- Last wheel of a toy robot's gear train. It drives the crankshaft through an overload clutch that slips at about 0.15 N m.
- Datum: crank axis and the clutch disc's driving face; "behind" is away from the disc.
- Clutch (nylon): disc 13 mm across and 1.3 mm thick, with six radial dogs standing 0.8 mm out behind it. They lie from 4.1 to 6 mm radius, 2.4 mm wide at the foot, with 45° flanks. Its 5 mm round sleeve runs on behind.
- The gear must turn on that sleeve and back off 0.8 mm when it slips.
- A coil spring, 6.6 mm outside, stands on a seat 7.6 mm behind the datum. It needs 5.6 mm of length and pushes with 15 to 19 N.
- Driving pinion (nylon): 10 teeth, module 0.6, 20°, shift +0.35, 13.5 mm from the crank axis, from 2.2 mm behind the datum to 1.8 mm ahead.
- Greased; 100,000 a year.

The pinion and centre distance fix the teeth: 2 × 13.5 / 0.6 − 10 = 35, with a shift of −0.35 to match. Moulded acetal slides well on the nylon clutch and pinion.

The spring leaves 7.6 − 5.6 = 2 mm for the web. The clutch disc lies inside the gear, in a recess 16 mm across, so teeth and clutch share the same width.

Six pockets in the web take the dogs with 0.04 mm of clearance, which leaves nearly 1.2 mm of web behind them. The bore is 5.12 mm, free to turn and slide.

The teeth are 3.5 mm wide. When the gear backs off 0.8 mm, 2.9 mm still mesh, so the train stays in step while the clutch slips.

At 0.15 N m the tooth force is 0.15 / 0.0105 = 14 N. The clutch slips with the gear backed off, so only 2.9 mm of tooth carry this. That gives about 14 / (2.9 × 0.6 × 0.3) = 27 MPa at the root, well within acetal's strength.

The model, in CadQuery:

```python
"""Output gear. The x axis is the crank axis; the clutch disc's driving face is at x = -0.3, and behind is toward -x."""

import math
import cadquery as cq

WHEEL_TEETH = 35
LAST_MODULE = 0.6
SHIFT = 0.35
BACKLASH = 0.1
OUTPUT_FACE = (-2.3, 1.2)
SLEEVE = 5
DOGS = 6
DOG_HEIGHT = 0.8
DOG_FACE = -0.3


def tan(degrees):
    return math.tan(math.radians(degrees))


def teeth(count, module, x0, x1):
    """Involute teeth about the x axis, the first one toward +y."""
    shift, pitch = -SHIFT, count * module / 2
    base = pitch * math.cos(math.radians(20))
    tip = pitch + module * (1 + shift) - 0.04
    root = pitch - module * (1.25 - shift)

    def involute(r):
        t = math.sqrt(max(r * r / base**2 - 1, 0))
        return t - math.atan(t)

    def half(r):
        thickness = module * (math.pi / 2 + 2 * shift * tan(20)) - BACKLASH / 2
        return math.degrees(thickness / (2 * pitch) + involute(pitch) - involute(r))

    def at(r, degrees):
        return r * math.cos(math.radians(degrees)), r * math.sin(math.radians(degrees))

    mid = (base + tip) / 2
    outline = cq.Workplane("YZ", origin=(x0, 0, 0)).moveTo(*at(root, -half(base)))
    for k in range(count):
        middle = k * 360 / count
        outline = (
            outline.lineTo(*at(base, middle - half(base)))
            .threePointArc(at(mid, middle - half(mid)), at(tip, middle - half(tip)))
            .lineTo(*at(tip, middle + half(tip)))
            .threePointArc(at(mid, middle + half(mid)), at(base, middle + half(base)))
            .lineTo(*at(root, middle + half(base)))
        )
        if k < count - 1:
            outline = outline.lineTo(*at(root, middle + 360 / count - half(base)))
    return outline.close().extrude(x1 - x0)


def dogs(grow=0):
    """Radial ridges with flanks of 45 degrees; under overload the gear rides off them against its spring."""
    x = DOG_FACE
    y0, y1 = 4.1 - 4 * grow, 6 + 4 * grow
    ridge = (
        cq.Workplane("XZ", origin=(0, y0, 0))
        .polyline([
            (x + 0.1, -1.3 - grow),
            (x + 0.1, 1.3 + grow),
            (x - DOG_HEIGHT - grow, 0.4 + grow),
            (x - DOG_HEIGHT - grow, -0.4 - grow),
        ])
        .close()
        .extrude(-(y1 - y0))
    )
    return [ridge.rotate((0, 0, 0), (1, 0, 0), k * 360 / DOGS) for k in range(DOGS)]


def make_output_gear():
    """Turns and slides on the clutch's round sleeve."""
    recess = (
        cq.Workplane("XY")
        .polyline([(DOG_FACE, 0), (DOG_FACE, 8), (2, 8.1), (2, 0)])
        .close()
        .revolve(360, (0, 0, 0), (1, 0, 0))
    )
    bore = cq.Workplane("YZ").circle((SLEEVE + 0.12) / 2).extrude(5, both=True)

    gear = teeth(WHEEL_TEETH, LAST_MODULE, *OUTPUT_FACE).cut(recess)
    for dog in dogs(0.04):
        gear = gear.cut(dog)
    return gear.cut(bore)


result = make_output_gear()
```
